At the left rear corner of a rover, two thin body sheets overhang the frame wall; this piece closes the gap between them, lets air through and steadies both edges against shaking and a leaning hand. Points are (x aft of mid-wheelbase, y out from the centre plane, z above ground) in mm: the wall's face is at y 130 with M4 threads at (412,130,306) and (412,130,245); the upper sheet, 1.2 mm thick, slopes 42 degrees down and outward from y 132, z 360, with M4 screws at (446,142,351) and (419,181,316). The lower sheet, equally thick, has its outer face through (428,196.5,299.5), (183,207.6,289.5) and (161,139.2,159) with one M4 screw at (424,176,260), and the tail door's frame keeps everything ahead of x 467; 200 are made yearly, for use outdoors. The rear edge of the upper sheet runs from (467,132,360) to (428,197.5,301), and that of the lower sheet from (428,196.5,299.5) to (450,153.5,222), where this sheet turns in toward the wall.

Three surfaces at different angles have to be tied together at one corner. A single 1.2 mm S355 blank with three flanges does it, and laser and press brake suit 200 a year.

The main face starts at the wall at x 464 and leans forward as it runs outward, so it ends under the edges of both sheets. One flange turns forward along the wall and takes the two M4 screws in 4.5 mm holes.

The other two flanges reach 24 mm forward, which is 22 and 23 mm square to their slanting bends. They lie against the inner faces of the upper and lower sheets, each folded to that sheet's own slope. Pressed-in M4 nuts, two above and one below, take the screws from outside, since nobody can hold a nut behind a closed corner. Each overhang is then tied back to the wall through this piece.

Twelve slots, 3 mm wide, let the air through the main face. The strips between them stay joined at both ends.

The model, in CadQuery:

```python
"""Tail vent left. It is drawn on the right-hand side and then mirrored, so the brief's y, counted outward, is -y here."""

import math
import cadquery as cq

X, Y, Z = cq.Vector(1, 0, 0), cq.Vector(0, 1, 0), cq.Vector(0, 0, 1)
CLEAR = {3: 3.4, 4: 4.5, 5: 5.5, 6: 6.6, 8: 9, 16: 16.4, 20: 20.5}
CLINCH = {3: (4.2, 6.3, 1.5), 4: (5.4, 7.9, 2)}  # shank, body, height
STANDOFF_L = 10
FRAME_T = 2
PLATE_T = 5
HEAVY_T = 6
SKIN_T = 1.2
WALL_Y = 130
DECK_Z = 360
INNER_Y = WALL_Y - FRAME_T
TAIL_X = 463
DECK_Y, SHOULDER_ANGLE = 132, 42
SHOULDER = [(428, 301), (183, 291)]
SKIRT_Y = INNER_Y + STANDOFF_L + SKIN_T
SHOULDER_SCREWS, BLADE_SCREW, VENT_FLANGE = [(446, 351), (419, 316)], (424, 260), 24
VENT_SCREWS = [(412, 306), (412, 245)]


def holes(body, d, points, along, depth):
    for point in points:
        body = body.cut(cq.Workplane(obj=cq.Solid.makeCylinder(d / 2, depth, cq.Vector(point), along)))
    return body


def pierce(body, d, points, along):
    """Holes through the sheet that the points lie on."""
    return holes(body, d, [cq.Vector(point) - along * HEAVY_T for point in points], along, 2 * HEAVY_T)


def slots(body, plane, width, lines):
    """Round-ended slots through the sheet that lies on plane, each between two points."""
    for a, b in lines:
        middle = cq.Plane(origin=(a + b) * 0.5, xDir=b - a, normal=plane.zDir)
        body = body.cut(cq.Workplane(middle).slot2D((b - a).Length + width, width).extrude(PLATE_T, both=True))
    return body


def offset(plane, distance):
    return cq.Plane(origin=plane.origin + plane.zDir * distance, xDir=plane.xDir, normal=plane.zDir)


def facet(a, b, c):
    """The plane through three points, facing +y."""
    normal = (cq.Vector(b) - cq.Vector(a)).cross(cq.Vector(c) - cq.Vector(a))
    return cq.Plane(origin=a, normal=normal if normal.y > 0 else normal * -1)


def on(plane, x=None, z=None, y=None):
    """The point of plane that has the two coordinates given."""
    free = X if x is None else Y if y is None else Z
    point = cq.Vector(x or 0, y or 0, z or 0)
    return point + free * ((plane.origin - point).dot(plane.zDir) / free.dot(plane.zDir))


def crease(a, b, y):
    """The point at y on the line where two planes meet."""
    line = a.zDir.cross(b.zDir)
    across = line.cross(a.zDir)
    point = a.origin + across * ((b.origin - a.origin).dot(b.zDir) / across.dot(b.zDir))
    return point + line * ((y - point.y) / line.y)


def polygon(points):
    return cq.Face.makeFromWires(cq.Wire.makePolygon(points, close=True))


def fold(t, metal, *flats):
    """Folded sheet, t thick. Each flat is its corners on one face of the sheet, and the metal lies toward `metal` of the first.
    Where two flats share an edge there is a bend, with a relief at each end; its inner radius is t."""
    flats = [[cq.Vector(corner) for corner in flat] for flat in flats]
    rim = lambda flat: list(zip(flat, flat[1:] + flat[:1]))
    normal = lambda flat: sum((a.cross(b) for a, b in rim(flat)), cq.Vector()).normalized()
    if normal(flats[0]).dot(metal) < 0:
        flats[0].reverse()
    for k, flat in enumerate(flats):
        if any(edge in rim(earlier) for edge in rim(flat) for earlier in flats[:k]):
            flat.reverse()
    faces, bends = [polygon(flat) for flat in flats], []
    for i, k, a, b in [(i, k, a, b) for k in range(len(flats)) for i in range(k) for a, b in rim(flats[i]) if (b, a) in rim(flats[k])]:
        up, line = normal(flats[i]), (b - a).normalized()
        angle = up.getAngle(normal(flats[k]))
        outer = line.cross(normal(flats[k])).dot(up) > 0
        radius = 2 * t if outer else t
        setback, short = radius * math.tan(angle / 2), [0, 0]
        for n, sense in ((i, 1), (k, -1)):
            inward, cut = normal(flats[n]).cross(line) * sense, []
            for end, (corner, way) in enumerate(((a, -1), (b, 1))):
                side = (flats[n][(flats[n].index(corner) + way * sense) % len(flats[n])] - corner).normalized()
                beyond, rise = side.dot(line * way), side.dot(inward)
                if rise > 0.2 or beyond < 0:
                    short[end] = max(short[end], -setback * beyond / rise)
                    reach = corner + line * (way * (max(0, setback * beyond / rise) + 0.5))
                    cut += [reach - inward * t, reach + inward * setback][::-way]
                else:
                    reach = corner + line * (way * 1.5 * t)
                    cut += [reach - inward * t, reach + inward * (setback + t), corner + inward * (setback + t), corner + inward * setback][::-way]
            faces[n] = max(faces[n].cut(polygon(cut)).Faces(), key=lambda face: face.Area())
        p, q = (point + up.cross(line) * setback for point in (a + line * short[0], b - line * short[1]))
        start, way = (p + up * radius, line * -1) if outer else (p - up * radius, line)
        bends.append(cq.Solid.revolve(polygon([p, q, q + up * t, p + up * t]), math.degrees(angle), start, start + way))
    sheets = [cq.Solid.extrudeLinear(face, normal(flat) * t) for face, flat in zip(faces, flats)]
    return cq.Workplane(obj=sheets[0].fuse(*sheets[1:], *bends).clean())


SHOULDER_PLANE = cq.Plane(
    origin=(0, DECK_Y, DECK_Z),
    xDir=(1, 0, 0),
    normal=(0, math.sin(math.radians(SHOULDER_ANGLE)), math.cos(math.radians(SHOULDER_ANGLE))),
)
BLADE_EDGE = [on(SHOULDER_PLANE, *p) - Y - Z * 1.5 for p in SHOULDER]
BLADE_PLANE = facet(*BLADE_EDGE, (161, SKIRT_Y, 159))


def on_wall(points, y=WALL_Y):
    return [(x, y, z) for x, z in points]


VENT_NUTS = [(on(plane, *at) - plane.zDir * (2 * SKIN_T), plane.zDir) for plane, at in [(SHOULDER_PLANE, p) for p in SHOULDER_SCREWS] + [(BLADE_PLANE, BLADE_SCREW)]]


def make_tail_vent_right():
    """One flange lies on the wall, one carries the upper sheet (the shoulder) and one the lower sheet (the blade)."""
    top, low = (TAIL_X + 1, WALL_Y, 316), (TAIL_X + 1, WALL_Y, 226)
    face, blade = facet(top, low, (427, 193, 301)), offset(BLADE_PLANE, -SKIN_T)
    upper = [crease(face, offset(SHOULDER_PLANE, -SKIN_T), y) for y in (136, 190)]
    lower = [crease(face, blade, y) for y in (190, 166)]
    vent = fold(
        SKIN_T,
        X * -1,
        [top, *[on(face, z=z, y=WALL_Y + 1.5) for z in (318, 355)], *upper, *lower, on(face, z=226, y=143), low],
        [top, low, (402, WALL_Y, low[2]), (402, WALL_Y, top[2])],
        upper + [p - X * VENT_FLANGE for p in reversed(upper)],
        lower + [on(blade, p.x - VENT_FLANGE, p.z) for p in reversed(lower)],
    )
    vent = slots(vent, face, 3, [(on(face, z=z, y=142), on(face, z=z, y=y)) for z, y in ((336, 146), (328, 155), (320, 164), (312, 173), (304, 182), (296, 182), (288, 177), (280, 172), (272, 167), (264, 161), (256, 156), (248, 151))])
    vent = pierce(vent, CLEAR[4], on_wall(VENT_SCREWS), Y)
    for at, out in VENT_NUTS:
        vent = holes(vent, CLINCH[4][0], [at - out], out, 3)
    return vent


part = make_tail_vent_right()

result = part.mirror("XZ")
```
